Each rod end of our picking robot swings on a steel ball, and this small piece is the bearing surface between ball and rod end.

The ball is hardened, ground stainless steel, 9.96 mm in diameter. The rod end is aluminium with a blind bore, 13 mm wide and 6.5 mm deep. The ball's centre lies in the plane of the bore's mouth.

A spring presses the rod end onto the ball with 50 N along the bore. The rod itself pushes or pulls with up to 90 N across the bore. The joint tilts up to 35 degrees each way and turns up to 110 degrees about the bore's axis, about once a second, for two shifts a day.

It runs without grease, since the parts below must stay clean. Owners fit replacements with a small press, and the ball must still move freely afterwards. We use 1,200 a year.

Acetal runs dry on polished steel and turns easily, so I make the liner from acetal bar. It is a plug 6.5 mm high with a 10 mm hemisphere in its mouth, which leaves the ball 0.04 mm of play. About 1.5 mm of wall remains under the ball and at the rim.

The rod's load bears on one side of the cup: 90 / (π x 10² / 8) = 2.3 MPa, which is light for acetal.

A press fit over the full height would squeeze the mouth and pinch the ball. Only the lower part is oversize, at 13.09 mm in the 13 mm bore. The upper 3 mm is 12.97 mm and stays loose, so the cup's mouth stays open. A chamfer at the bottom starts it straight.

A smooth tight part would seal the blind bore and squeeze about 0.8 cm³ of air into the 4 mm³ behind the chamfer, which would keep the liner off the floor or push it back. So the tight part has a straight knurl, cut at 0.8 mm pitch and 13.09 mm over the crests. Its 51 grooves are 0.3 mm deep and run 0.5 mm into the loose part, so they let the air out. Its crests give way more easily than a solid band, so they squeeze the lower cup less.

The part in FreeCAD (millimetres):

```python
"""Liner."""

import FreeCAD as App
import Part
from FreeCAD import Vector

LEAD_IN = 0.5
BALL_D = 10
LINER_D = 13
LINER_H = 6.5
LINER_PLAY, LINER_PRESS, LINER_KNURL = 0.03, 0.09, 3.5  # the last is the depth where the tight, knurled part starts; above it the liner is loose, so that the cup's mouth stays open
KNURL_GROOVES, KNURL_DEPTH = 51, 0.3  # 90 degree grooves at 0.8 mm pitch, which let the air out of the blind bore
ORIGIN, Z = Vector(0, 0, 0), Vector(0, 0, 1)


def turned(*profile):
    """Revolves a profile of (diameter, z) about Z."""
    points = [Vector(d / 2, 0, z) for d, z in profile]
    return Part.Face(Part.makePolygon(points + points[:1])).revolve(ORIGIN, Z, 360)


d, mouth = LINER_D + LINER_PRESS, LINER_D - LINER_PLAY
first = 180 / KNURL_GROOVES
liner = turned((0, -LINER_H), (d - 2 * LEAD_IN, -LINER_H), (d, LEAD_IN - LINER_H), (d, -LINER_KNURL), (mouth, LEAD_IN - LINER_KNURL), (mouth, 0), (0, 0))
liner = liner.rotated(ORIGIN, Z, first)  # the seam falls in a groove, so that it splits no land
liner = liner.cut(Part.makeSphere(BALL_D / 2))

corners = [Vector(d / 2 + x, y, -LINER_H) for x, y in ((KNURL_DEPTH, 0), (0, KNURL_DEPTH), (-KNURL_DEPTH, 0), (0, -KNURL_DEPTH))]
groove = Part.Face(Part.makePolygon(corners + corners[:1]))
groove = groove.extrude(Vector(0, 0, LINER_H - LINER_KNURL + 2 * LEAD_IN))  # the grooves end in the loose part, or the air would stay shut in
liner = liner.cut([groove.rotated(ORIGIN, Z, first + i * 360 / KNURL_GROOVES) for i in range(KNURL_GROOVES)])

result = liner.removeSplitter()
Part.show(result)
```
